Ahead of the aileron, a survey drone's port wing needs a member that closes the gap between the skins and carries the hinges. Let x run outboard from the wing joint, y aft from the root's leading edge, z up from the chord plane. The hinge is a 2 mm steel wire at y 200, z 4.6. The aileron has notches for hinges at x 264 (8.8 mm wide), 540 and 816 (both 11 mm), each open as far as y 204.

The opening in the skins runs from x 248.5 to 831.5. The skins' inner faces are about 21.4 mm apart at its inner end and 14.4 mm at its outer end. Four ribs stop at y 183.4, and the aileron's round nose comes forward to y 189.6. Air load is 10 N in all; a stalled servo pulls fore and aft with 50 N near the inner hinge. Sixty a year, −20 to 70 °C.

The height tapers and follows two curved skins, and three hinges must stay in line over 552 mm. One PA12 powder print holds all of that together without a tool.

The bar fills y 183.5 to 188. Ribs butt against its front, and 1.6 mm remains to the aileron's nose. It is 582.8 mm long and stands 0.4 mm clear of each skin, in a bed of thick epoxy that takes up errors in the skins. Lands 14 mm wide at the inner and outer hinges rise to 0.18 mm and set its height.

The knuckles are 8 mm wide and 5.6 mm thick, with rounded ends. The first has 0.4 mm of play on each side, so it alone places the aileron endwise; the others have 1.5 mm for growth in heat. Across the 2.1 mm bore 28 mm² is left, so the servo's 50 N makes under 2 MPa. Small holes in a powder print can come out 0.2 mm tight, which would stop the 2 mm wire, so all three bores are drilled out to 2.1 mm by hand before it goes in. The bar lies 12 mm from their axis, which leaves room for a pin chuck. Bores drawn at 2.3 mm would need no drill, but any that printed true would give the wire 0.3 mm of play instead of 0.1 mm.

CAD program (CadQuery, mm):

```python
"""Port hinge spar."""

import math
import cadquery as cq

BOND = 0.1
SKIN_BOND, SKIN_BED, LAND_W = 0.18, 0.4, 7  # under a formed skin, a printed piece stands on narrow lands in a bed of thickened epoxy
CHORD = 276
THICK = 0.12
CAMBER = 0.03
EDGE_LAND = 0.25
PANEL_L = 900
SWEEP, TIP_SWEEP, REAR_SWEEP = 43, 28, 40
AILERON_SPAN = (250, 830)
AILERON_HINGE = (200, 4.6)
AILERON_KNUCKLES = (264, 540, 816)
HINGE_SPAR = (-16.5, -12)
SURFACE_GAP = 1.5
KNUCKLE_W = 8
KNUCKLE_D = 5.6
WIRE_D = 2


def steps(a, b, count):
    return [a + (b - a) * k / count for k in range(count + 1)]


def wing_foil(x):
    """The outer wing's section, x from the break."""
    q = x / PANEL_L
    return SWEEP * q + TIP_SWEEP * q ** 8, CHORD - REAR_SWEEP * q ** 3, THICK, CAMBER


def height(foil, y, side):
    """Upper (1) or lower (-1) face of a section with four-digit thickness on a cubic camber line, or that line (0)."""
    front, rear, thick, camber = foil
    chord = rear - front
    t = max((y - front) / chord, 0)
    half = 5 * thick * (0.2969 * math.sqrt(t) - 0.126 * t - 0.3516 * t ** 2 + 0.2843 * t ** 3 - 0.1036 * t ** 4)
    return chord * (5 * camber * t * (1 - t) * (1 - 0.45 * t) + side * half) + side * EDGE_LAND * t


CUT_OUT = (AILERON_SPAN[0] - SURFACE_GAP, AILERON_SPAN[1] + SURFACE_GAP)


def knuckle(x, hinge, reach):
    y, z = hinge
    r = KNUCKLE_D / 2
    return (
        cq.Workplane("YZ", origin=(x - KNUCKLE_W / 2, 0, 0))
        .moveTo(y - reach, z - r)
        .lineTo(y, z - r)
        .threePointArc((y + r, z), (y, z + r))
        .lineTo(y - reach, z + r)
        .close()
        .extrude(KNUCKLE_W)
    )


def make_port_hinge_spar():
    def section(x, gap, inset=0):
        y0, y1 = AILERON_HINGE[0] + HINGE_SPAR[0] + inset, AILERON_HINGE[0] + HINGE_SPAR[1] - inset
        corners = ((y0, -1), (y1, -1), (y1, 1), (y0, 1))
        return cq.Wire.makePolygon(
            [cq.Vector(x, y, height(wing_foil(x), y, side) - side * gap) for y, side in corners], close=True
        )

    spar = cq.Workplane(
        obj=cq.Solid.makeLoft([section(x, SKIN_BED) for x in steps(CUT_OUT[0] + BOND, CUT_OUT[1] - BOND, 8)])
    )
    for x in AILERON_KNUCKLES[::2]:
        spar = spar.union(
            cq.Workplane(obj=cq.Solid.makeLoft([section(end, SKIN_BOND, 0.3) for end in (x - LAND_W, x + LAND_W)]))
        )
    for x in AILERON_KNUCKLES:
        spar = spar.union(knuckle(x, AILERON_HINGE, -HINGE_SPAR[0] - 1))
    wire = (
        cq.Workplane("YZ", origin=(CUT_OUT[0], *AILERON_HINGE))
        .circle((WIRE_D + BOND) / 2)
        .extrude(CUT_OUT[1] - CUT_OUT[0])
    )
    return spar.cut(wire)  # drilled out to this size after printing


result = make_port_hinge_spar()
```
